- Hollow column between a titrator's top plate and its removable burette. It guides the valve's drive shaft and keeps the burette from turning.
- Datum: valve axis, z = 0 on top of the plate.
- Plate: 10 mm thick steel with a 13 mm reamed hole.
- Shaft: 8 mm, running in a sintered bush 12 mm outside and 10 long, at z = 19 to 29. Above it the shaft has a head of 11.5 mm, z = 30 to 40.5.
- Burette: a round nose of 12.46 mm comes down to z = 42. The shoulder above it stops at z = 50 and must not touch the post.
- Covers round the post leave a hole of 16.2 mm.
- Load: tightening the burette's nut drags it round with 5 N·m, 55 mm away. That is 91 N sideways at z = 46.
- Titrant may drip on it. 1,500 a year.

Bush and nose must share one axis, or the shaft will bind when the burette is fitted. So the bush's seat and the bore for the nose are cut in one chucking, from the top. Stainless 303 stands the drips and machines easily.

The outside is 15 mm, which leaves 0.6 mm to the covers. The upper bore is 12.5 mm: it gives the nose 0.04 mm of play and clears the shaft's head. A chamfered mouth leads the nose in. Below lies the 12 mm seat, z = 19 to 29, and then an 8.5 mm hole for the shaft.

The top ends at z = 49.5, so the burette's shoulder stays 0.5 mm clear and the nose enters by 7.5 mm.

The foot is 13.03 mm, pressed through the full 10 mm of the plate. There the bending moment is 91 N x 46 mm = 4.2 N·m, which gives 24 MPa in the 13.03/8.5 section.

CAD program (CadQuery, mm):

```python
"""Valve post."""

import cadquery as cq

WALL = 3
FOOT_H = 10
BASE_Z, BASE_T = FOOT_H + WALL, 6
BASE_TOP = BASE_Z + BASE_T
SPACER_L, BEARING_PLATE_T, FRAME_PILLAR_L, TOP_PLATE_T = 23, 16, 74, 10
BEARING_PLATE_Z = BASE_TOP + SPACER_L
BEARING_TOP = BEARING_PLATE_Z + BEARING_PLATE_T
TOP_PLATE_Z = BEARING_TOP + FRAME_PILLAR_L
MOUNT_Z = TOP_PLATE_Z + TOP_PLATE_T
CARRIAGE_T = 10
GUIDE_BUSH_D = 12
SHELL_Z = 192
NECK_OD, NECK_BORE, NECK_FOOT_D, NECK_TOP = 15, 12.5, 13, SHELL_Z - 0.5  # the valve post; it takes the shell's nose, and so clocks the burette
NECK_BUSH_Z = 161
VALVE_SHAFT_D = 8


def turned(profile):
    """Revolves a section of (diameter, z) corners about Z."""
    return (
        cq.Workplane("XZ")
        .polyline([(d / 2, z) for d, z in profile])
        .close()
        .revolve(360, (0, 0), (0, 1))
    )


NECK_L, NECK_SEAT_Z, NECK_HOLE, NECK_FIT_D = NECK_TOP - MOUNT_Z, NECK_BUSH_Z - MOUNT_Z, VALVE_SHAFT_D + 0.5, NECK_FOOT_D + 0.03
VALVE_POST = [(NECK_HOLE, -TOP_PLATE_T), (NECK_FIT_D - 1, -TOP_PLATE_T), (NECK_FIT_D, 0.5 - TOP_PLATE_T), (NECK_FIT_D, 0), (NECK_OD, 0), (NECK_OD, NECK_L - 0.3), (NECK_OD - 0.6, NECK_L), (NECK_BORE + 1, NECK_L),
              (NECK_BORE, NECK_L - 0.8), (NECK_BORE, NECK_SEAT_Z + CARRIAGE_T + 0.5), (GUIDE_BUSH_D, NECK_SEAT_Z + CARRIAGE_T), (GUIDE_BUSH_D, NECK_SEAT_Z), (NECK_HOLE, NECK_SEAT_Z)]

result = turned(VALVE_POST)
```
